- Holds a small motor in the open end of its plastic gearbox, and must come off by hand for a change of motor.
- Datum: the motor's rear face, on its axis.
- Rear face: a round boss, 10 mm across and 2.3 mm high, stays free for the bearing.
- Two solder tags rise from one flat side of the motor, 3.3 mm ahead of the datum and 6 mm either side of the middle.
- Gearbox: two opposite flats, 17.4 mm apart. Each has a hook in the middle, 4.4 mm wide and 3.5 mm long, whose catching face is 18.5 mm ahead of the datum. There is 1.0 mm of room under its lip.
- It must keep a light pull, without rattle.
- Yearly need: 40,000.

A part that is stretched over hooks again and again wants a tough, pliable plastic, so I mould it in polypropylene. It is a U-shaped band 0.8 mm thick, which slips into the 1.0 mm under each lip.

The band is 9 mm wide and so passes between the solder tags with 1.5 mm on each side. At the hooks it widens to eyes of 12.5 mm round a window of 4 x 5 mm. Behind the motor it becomes a ring of 15 mm with a 10.2 mm hole, which centres on the boss.

Each eye's edge is moulded 18.3 mm from the bow, 0.2 mm short of the hook. The bow's corners give when it is hooked on. I estimate a pull of about 3 N a leg, to be tested. The legs open by 0.6 degrees toward their tips.

The model, in build123d:

```python
"""Motor strap. The motor's axis is x; its rear face, the datum, lies at x = 52, and the hooks lie ahead of it, toward -x."""

import math
from build123d import *

DRAFT = 0.6  # degrees, on moulded walls
BOX_T = 18.8
NECK_END = 38
NECK_T = 17.4
HOOK_X = 33.5
MOTOR_X = 27
CAN_L = 20
CAP_L = 5
CAP_BOSS_D = 10
MOTOR_END = MOTOR_X + CAN_L + CAP_L
STRAP_T, STRAP_W, STRAP_BEND = 0.8, 9, 2.5
STRAP_TIP, STRAP_EYE_L, STRAP_EYE_W = HOOK_X - 3, 9.5, 12.5
STRAP_WINDOW = (4, 5)
STRAP_HOLE, STRAP_RING = CAP_BOSS_D + 0.2, 15
STRAP_STRETCH = 0.2  # each leg is so much short of its hook, and pulls with about 3 N


def lean(height, degrees=DRAFT):
    return height * math.tan(math.radians(degrees))


def corners(sketch, *points):
    return [v for v in sketch.vertices() if any(math.dist((v.X, v.Y), p) < 0.01 for p in points)]


def section(*points):
    """A closed outline; a third number rounds that corner."""
    with BuildSketch(mode=Mode.PRIVATE) as outline:
        turn = sum(a[0] * b[1] - b[0] * a[1] for a, b in zip(points, points[1:] + points[:1]))
        Polygon(*[p[:2] for p in (points if turn > 0 else points[::-1])], align=None)
        for p in points:
            if len(p) == 3:
                fillet(corners(outline, p[:2]), p[2])
    return outline.sketch


def across(x):
    return Plane.YZ.offset(x)


def strap_bow(grow):
    """The room between the strap's legs, grown by so much; the legs open a little toward their tips."""
    half = [(x, NECK_T / 2 + lean(NECK_END - x) + grow, *bend) for x, *bend in ((STRAP_TIP,), (MOTOR_END + grow, STRAP_BEND + grow))]
    return Plane.XZ * section(*half, *[(x, -z, *rest) for x, z, *rest in half[::-1]])


with BuildPart() as outline:
    with BuildSketch():  # a band with an eye for each hook
        with Locations((STRAP_TIP + STRAP_EYE_L / 2, 0)):
            RectangleRounded(STRAP_EYE_L, STRAP_EYE_W, 1.5)
            Rectangle(CAN_L + CAP_L, STRAP_W, align=(Align.MIN, Align.CENTER))
        with Locations((HOOK_X + STRAP_STRETCH, 0)):
            Rectangle(*STRAP_WINDOW, align=(Align.MIN, Align.CENTER), mode=Mode.SUBTRACT)
    extrude(amount=BOX_T, both=True)
    with BuildSketch(across(MOTOR_END)):  # a ring round the rear bearing
        Circle(STRAP_RING / 2)
    extrude(amount=STRAP_BEND, both=True)
    with BuildSketch(across(MOTOR_END)):
        Circle(STRAP_HOLE / 2)
    extrude(amount=STRAP_BEND, both=True, mode=Mode.SUBTRACT)
with BuildPart() as strap:
    extrude(strap_bow(STRAP_T), STRAP_RING, both=True)
    extrude(strap_bow(0), STRAP_RING, both=True, mode=Mode.SUBTRACT)
    add(outline.part, mode=Mode.INTERSECT)

result = strap.part
```
